- Under a mower's blade disc hangs a thin plate that turns freely, so that cut grass doesn't drag on the spinning disc. Wanted: the piece that joins this plate to its bearing.
- Datum: the plate's upper face, on the axis.
- Plate: aluminium, 200 mm across, 1.5 mm thick, 19 mm bore, three 3.4 mm holes at 21 mm radius for 2.9 x 9.5 mm screws from below.
- Bearing: 608 (8 x 22 x 7), its lower face on the datum. Its inner ring is screwed to the shaft and must stay free.
- Room: 13 mm above the datum within 45 mm radius.
- Load: the cutter head's 20 N at the plate's rim, 100 mm out, when it rides over a bump.
- Blade speed 2,200 rpm; wet grass, sand.
- 20,000 a year.

The bearing needs a firm seat but no machining, so the carrier is moulded in PA6-GF30 with the fit built in. The seat is 22.2 mm, slightly over size, and twelve small ribs stand in to 21.7 mm. They crush as the bearing goes in and grip it whatever the moulding's scatter.

The bearing is trapped both ways. A lip with a 19 mm bore covers the edge of its outer ring from above, and the plate's own 19 mm bore covers it from below. The inner ring touches neither.

A flange 54 mm across and 2.5 mm thick backs the plate. At the rim 20 N tips it with 2,000 N mm; over roughly 31 mm between one screw and the other two that is about 65 N of pull, little for these screws. Their three bosses are 9.5 mm high for full thread, and open at the top. The screws end 1.5 mm below that, so a little sand can settle on their tips, where it does the joint no harm. The whole piece stays 3.5 mm inside the height allowed.

CAD program (CadQuery, mm):

```python
"""Bearing carrier."""

import math
import cadquery as cq

THIN = 2.5
LEAD_IN = 0.4
SEAT_PLAY, CRUSH, CRUSH_RIB, CRUSH_RIBS = 0.2, 0.3, 2, 12  # a moulded bearing seat is this much over size, and its ribs this much under
SMALL_PILOT = 2.3
SMALL_BOSS = 6
SKID_SCREW_R = 21
SEAT_608 = 22 + SEAT_PLAY


def tan(degrees):
    return math.tan(math.radians(degrees))


def turned(*profile):
    """A solid of revolution about z, from points (r, z)."""
    return cq.Workplane("XZ").polyline(profile).close().revolve(360, (0, 0, 0), (0, 1, 0))


def boss(d, z0, z1, draft=0.75):
    """A drafted round boss that stands on z0 and is d across at its tip z1."""
    return turned((0, z0), (d / 2 + abs(z1 - z0) * tan(draft), z0), (d / 2, z1), (0, z1))


def cored(d, mouth, end):
    """A moulded hole with the draft of its pin; it is d across half way down."""
    flare = abs(end - mouth) * tan(0.55) / 2
    return turned((0, mouth), (d / 2 + flare, mouth), (d / 2 - flare, end), (0, end))


def ring(body, r, count, start=0):
    """Copies of a body, evenly spaced on a circle of radius r."""
    return cq.Workplane("XY").polarArray(r, start, 360, count).eachpoint(lambda loc: body.val().moved(loc))


def crush_ribs(d, mouth, shoulder):
    """They grip a bearing of diameter d whatever the moulding's scatter, and lead it in."""
    r, start = CRUSH_RIB / 2, math.copysign(0.6, shoulder - mouth)
    rib = turned((0, mouth + start), (r - 0.4, mouth + start), (r, mouth + 3 * start), (r, shoulder), (0, shoulder))
    return ring(rib, (d - CRUSH) / 2 + r, CRUSH_RIBS, 15)


SKID_BORE = 19

carrier = (
    turned((11.5, 0), (27, 0), (26.95, THIN), (13.7, THIN), (13.5, 9), (SKID_BORE / 2, 9), (SKID_BORE / 2, 7), (SEAT_608 / 2, 7), (SEAT_608 / 2, LEAD_IN))
    .union(crush_ribs(22, 0, 7))
    .union(ring(boss(SMALL_BOSS, 1, 9.5), SKID_SCREW_R, 3))
    .cut(ring(cored(SMALL_PILOT, 10, -1), SKID_SCREW_R, 3))
)

result = carrier
```
